- Body of a press's two-stage hand pump. It joins plunger, tank, valves and hose, at up to 669 bar.
- Datum: plunger axis, and the deck under the lever's clevis (M8 screw, 31 mm behind).
- Frame: upright plate 50 mm left; two M12 bolts 72 mm apart, 15 mm below deck. The handle takes 400 N, 566 mm in front.
- Plunger housing: M18 x 1, shoulder 14 mm above deck. Its 15.97 mm nose presses a polyurethane ring. Its four oil inlets, on an 11.5 mm radius, stop at any angle.
- Tank: bore 82.5 mm, rim 30.5 mm below deck; M8 tie rod on the axis; M12 x 1 suction tube 15 mm left.
- Inlet, transfer and outlet balls: 9, 5 and 8 mm. A 6 mm unloading ball, an overload poppet and an M12 x 1 release screw spill to the tank.
- G1/4 hose port at the rear; M12 x 1.5 filler on top.
- 1,500 a year.

Every passage has to be a straight drilling, so the horizontal valve bores all lie 11 mm below the deck, where they can meet. One stepped bore from the right, 10.5, 6 and 3 mm, holds both the outlet and transfer valves behind a single plug. The unloading and overload valves enter from the front. Three 4 mm holes drop their spill, and that of the release valve, straight into the tank.

The block is milled from 100 x 60 C45 flat bar, which covers its 56 mm height with boss and tank spigot. The block's own ball and cone seats are coined directly into the steel, without inserts.

A ring-shaped gallery in the boss feeds the plunger housing wherever its thread stops. Below, the nose enters a reamed 16 mm pocket. With only 0.03 mm of play, pressure cannot drive the polyurethane ring past it.

The handle's moment is 400 N × 0.566 m = 226 Nm, or 3.1 kN at each M12 bolt. Their threads are 16 mm deep.

CAD program (CadQuery, mm):

```python
"""Valve block."""

from math import radians, tan
import cadquery as cq

EDGE_BREAK = 0.3  # on cut edges that a hand meets, where the piece is not tumbled
G14, G14_PITCH, G14_CORE, G14_DEPTH = 13.16, 1.337, 11.8, 13  # G1/4 port, ISO 228
BLOCK_W = 100
BLOCK_H = 30
BOSS_D, BOSS_H = 40, 14
TANK_SPIGOT_D, TANK_SPIGOT_L, TANK_RING_ROOT, TANK_RING_W, TANK_RING_Z = 82.2, 12, 77.7, 4, -38
MOUNT_SPAN = 72
MOUNT_BOLT_Z = -15
LARGE_D = 28
HOUSING_THREAD = 18
POCKET_D = 16
POCKET_Z = -6
FEED_R = 15
POCKET_TOP = -3.2
POCKET_LEAD_IN = 0.3
FEED_D, RING_GALLERY_H, BOSS_RING_D, BOSS_RING_W, BOSS_RING_H = 6.5, 6.5, 32.5, 2.5, 1.2
LINK_Y = 31
VALVE_Z, OVERLOAD_X, LINE_X, RELEASE_Y, FILLER_AT = -11, 1.5, 17, -20, (-31, 0)
INLET_TOP = -19
TRANSFER_SEAT = -6
OUTLET_SEAT = 13
RELIEF_SEAT = -11
RELEASE_SEAT = 25
SUCTION_THREAD = 12
SUCTION_END = 9
CROSS_D, TRANSFER_D, RELEASE_D, RELEASE_LAND_D, UNLOADING_D, OVERLOAD_D = 6, 3, 3, 4, 4, 1.6
NEEDLE = RELEASE_LAND_D - 2, RELEASE_LAND_D + 3, -1, 1.5
SPOT_D = 18.5
SPOT_DEPTH = 1
SIDE, UNDER = BLOCK_W / 2, -BLOCK_H - TANK_SPIGOT_L
UP, DOWN, LEFT, RIGHT, FRONT, BACK = (0, 0, 1), (0, 0, -1), (-1, 0, 0), (1, 0, 0), (0, -1, 0), (0, 1, 0)
BLOCK_HOLES = {
    "housing thread": ((0, 0, BOSS_H), DOWN, 17, BOSS_H - POCKET_TOP, (HOUSING_THREAD, 1, BOSS_H + 1.6)),
    "small chamber": ((0, 0, BOSS_H), DOWN, 4, BOSS_H - VALVE_Z, None),
    "large chamber": ((-FEED_R, 0, UNDER), UP, FEED_D, BOSS_H - 3 - UNDER, None),
    "clevis screw": ((0, LINK_Y, 0), DOWN, 6.8, 17, (8, 1.25, 14)),
    "filler": ((*FILLER_AT, 0), DOWN, 10.5, -UNDER + 1, (12, 1.5, 13)),
    "inlet valve": ((-FEED_R, 0, UNDER), UP, 11, INLET_TOP - UNDER, (SUCTION_THREAD, 1, SUCTION_END + 2)),
    "tie rod": ((0, 0, UNDER), UP, 6.8, 17, (8, 1.25, 14)),
    "unloading return": ((-FEED_R, -24, UNDER), UP, 4, VALVE_Z - UNDER, None),
    "overload return": ((OVERLOAD_X, RELIEF_SEAT - 2.3, UNDER), UP, 4, VALVE_Z - UNDER, None),
    "release return": ((RELEASE_SEAT + 2.5, RELEASE_Y, UNDER), UP, 4, VALVE_Z - UNDER, None),
    "outlet spot face": ((SIDE, 0, VALVE_Z), LEFT, SPOT_D, SPOT_DEPTH, None),
    "outlet valve": ((SIDE, 0, VALVE_Z), LEFT, 10.5, SIDE - OUTLET_SEAT, (12, 1.5, 15)),
    "gland spot face": ((SIDE, RELEASE_Y, VALVE_Z), LEFT, SPOT_D, SPOT_DEPTH, None),
    "release valve": ((SIDE, RELEASE_Y, VALVE_Z), LEFT, 11, SIDE - RELEASE_SEAT, (12, 1, 20)),
    "unloading valve": ((-FEED_R, -SIDE, VALVE_Z), BACK, 9, SIDE + RELIEF_SEAT, (10, 1, 19)),
    "unloading seat": ((-FEED_R, -SIDE, VALVE_Z), BACK, UNLOADING_D, SIDE, None),
    "overload valve": ((OVERLOAD_X, -SIDE, VALVE_Z), BACK, 9, SIDE + RELIEF_SEAT, (10, 1, 19)),
    "hose port": ((LINE_X, SIDE, VALVE_Z), FRONT, G14_CORE, 17, (G14, G14_PITCH, G14_DEPTH)),
    "line gallery": ((LINE_X, SIDE, VALVE_Z), FRONT, 5.5, SIDE - RELEASE_Y + 2, None),
    "front bolt": ((-SIDE, -MOUNT_SPAN / 2, MOUNT_BOLT_Z), RIGHT, 10.2, 19, (12, 1.75, 16)),
    "rear bolt": ((-SIDE, MOUNT_SPAN / 2, MOUNT_BOLT_Z), RIGHT, 10.2, 19, (12, 1.75, 16)),
}
BLOCK_SEATS = {  # the seats that hold full pressure are reamed; those of the valves are then coined with their own ball or cone
    "housing seat": ((0, 0, BOSS_H), DOWN, POCKET_D, BOSS_H - POCKET_Z, None),
    "outlet seat": ((SIDE, 0, VALVE_Z), LEFT, CROSS_D, SIDE - TRANSFER_SEAT, None),
    "release seat": ((SIDE, RELEASE_Y, VALVE_Z), LEFT, RELEASE_D, SIDE - LINE_X, None),
}
DEEP_SEATS = {  # these start at the floors of their valve bores, 56 and 39 in, and are coined likewise
    "transfer seat": ((TRANSFER_SEAT, 0, VALVE_Z), LEFT, TRANSFER_D, TRANSFER_SEAT + FEED_R, None),
    "overload seat": ((OVERLOAD_X, RELIEF_SEAT, VALVE_Z), BACK, OVERLOAD_D, -RELIEF_SEAT, None),
}


def rod(d, z0, z1):
    return cq.Workplane("XY", origin=(0, 0, z0)).circle(d / 2).extrude(z1 - z0)


def cone(at, along, d0, d1, z0, z1):
    way = cq.Vector(*along)
    return cq.Solid.makeCone(d0 / 2, d1 / 2, z1 - z0, cq.Vector(*at) + way * z0, way)


def drill(body, at, along, d, depth, thread=None):
    mouth, way = cq.Vector(*at), cq.Vector(*along)
    body = body.cut(cq.Solid.makeCylinder(d / 2, depth, mouth, way))
    if thread:
        body = body.cut(cq.Solid.makeCylinder(thread[0] / 2, thread[2], mouth, way))
    return body


def point_of(d):
    """Length of the 140 degree point on drills under 6; larger ones are flat-bottomed, for seats and springs."""
    return d / 2 * tan(radians(20)) if d < 6 else 0


def drill_all(body, table):
    for mouth, way, d, depth, thread in table.values():
        body = drill(body, mouth, way, d, depth, thread)
        if point_of(d):
            body = body.cut(cone(mouth, way, d, 0, depth, depth + point_of(d)))
    return body


def ring(outside, bore, z, height):
    return cq.Workplane("XY", origin=(0, 0, z)).circle(outside / 2).circle(bore / 2).extrude(height)


block = (
    cq.Workplane("XY", origin=(0, 0, -BLOCK_H))
    .box(BLOCK_W, BLOCK_W, BLOCK_H, centered=(True, True, False))
    .edges()
    .chamfer(EDGE_BREAK)
    .union(rod(BOSS_D, 0, BOSS_H))
    .union(rod(TANK_SPIGOT_D, UNDER, -BLOCK_H))
    .faces("<Z")
    .edges()
    .chamfer(1)
    .cut(ring(BLOCK_W, TANK_RING_ROOT, TANK_RING_Z, TANK_RING_W))
    .cut(ring(BOSS_RING_D + BOSS_RING_W, BOSS_RING_D - BOSS_RING_W, BOSS_H - BOSS_RING_H, BOSS_RING_H))
    .cut(rod(LARGE_D, BOSS_H - RING_GALLERY_H, BOSS_H))
)
block = drill_all(block, BLOCK_HOLES | BLOCK_SEATS | DEEP_SEATS)

# lead-in at the mouth of the housing pocket
reach = POCKET_D / 2 + 0.2
block = block.edges(
    cq.selectors.BoxSelector(
        (-reach, -reach, POCKET_TOP - 0.1), (reach, reach, POCKET_TOP + 0.1), boundingbox=True
    )
).chamfer(POCKET_LEAD_IN)

result = block.cut(cone((RELEASE_SEAT, RELEASE_Y, VALVE_Z), RIGHT, *NEEDLE))
```
